The battery box of a fire monitor needs its lid: IP67, outdoors, 300 a year. It also carries the main power button and the rating plate.

Datum: the centre of the box's rim, x right, y up. The box is 95 × 152 outside with 3 mm corner radii. Its walls are 4.5 thick, thickened round M3 threads, 11 deep, at (±42.5, ±71). A flat rubber seal, 2 thick and 2.4 wide, runs round the rim inside the screws and should be squeezed to 1.6.

The button has a 22 mm thread and sits at (−16, 51); a nut 25 across flats and 3 thick holds it from inside. The rating plate is 80 × 132 × 1 with 5 mm corners, glued on centrally. Screws are M3 × 16 with heads 3 high, which should not stand proud.

At 300 a year I mill the lid from 6061-T6 plate in two set-ups and paint it; that needs no mould, and the sealing face comes out flat.

It is 12 thick at the rim. A pocket 8.5 deep leaves a 3.5 face, 2.9 under the rating plate, and takes out about 270 g. The pocket curves inside the four screws, and round it runs a step 3 wide and 1.6 deep. Rim and lid meet metal to metal, so the step alone sets the seal's squeeze.

Counterbores 3.5 deep sink the screw heads by 0.5 and leave 7.5 mm of thread in the box.

A recess 0.6 deep, 0.3 larger than the rating plate all round, locates it for gluing. The button's hole is 22.2. Under a metre of water the lid carries 0.01 MPa × 95 × 152 = 144 N, little for this face.

CAD program (build123d, mm):

```python
"""Power lid."""

from build123d import *

BOX_W = 95
BOX_H = 152
LID_T = 12
BOX_R = 3
WALL = 4.5
LID_WALL = 3.5
CORNER_BOSS_R = 7.5
POCKET_R = 8.5
LID_SCREWS = [(x * (BOX_W / 2 - 5), y * (BOX_H / 2 - 5)) for x in (-1, 1) for y in (-1, 1)]
LID_SINK = 3.5
REBATE = 1.6
REBATE_W = 3
PANEL_W = 80
PANEL_H = 132
PANEL_R = 5
PANEL_SINK = 0.6
PANEL_RECESS = (PANEL_W + 0.6, PANEL_H + 0.6, PANEL_R + 0.3)
BUTTON_AT, BUTTON_HOLE = (-16, 51), 22.2


def box_room(grow=0):
    """The pocket of box and lid, which passes inside the corner screws."""
    with BuildSketch() as room:
        Rectangle(BOX_W - 2 * WALL, BOX_H - 2 * WALL)
        with Locations(*LID_SCREWS):
            Circle(CORNER_BOSS_R, mode=Mode.SUBTRACT)
        fillet(room.vertices(), POCKET_R)
        if grow:
            offset(amount=grow)
    return room.sketch


def lid_shell():
    with BuildPart() as lid:
        with BuildSketch():
            RectangleRounded(BOX_W, BOX_H, BOX_R)
        extrude(amount=LID_T)
        chamfer(lid.edges().group_by(Axis.Z)[-1], 0.8)
        extrude(box_room(), LID_T - LID_WALL, mode=Mode.SUBTRACT)
        extrude(box_room(REBATE_W), REBATE, mode=Mode.SUBTRACT)
        with BuildSketch(Plane.XY.offset(LID_T)):
            RectangleRounded(*PANEL_RECESS)
        extrude(amount=-PANEL_SINK, mode=Mode.SUBTRACT)
        with Locations(*[(x, y, LID_T) for x, y in LID_SCREWS]):
            CounterBoreHole(1.7, 3, LID_SINK)
    return lid.part


with BuildPart() as lid:
    add(lid_shell())
    with Locations(BUTTON_AT):
        Hole(BUTTON_HOLE / 2)

result = lid.part
```
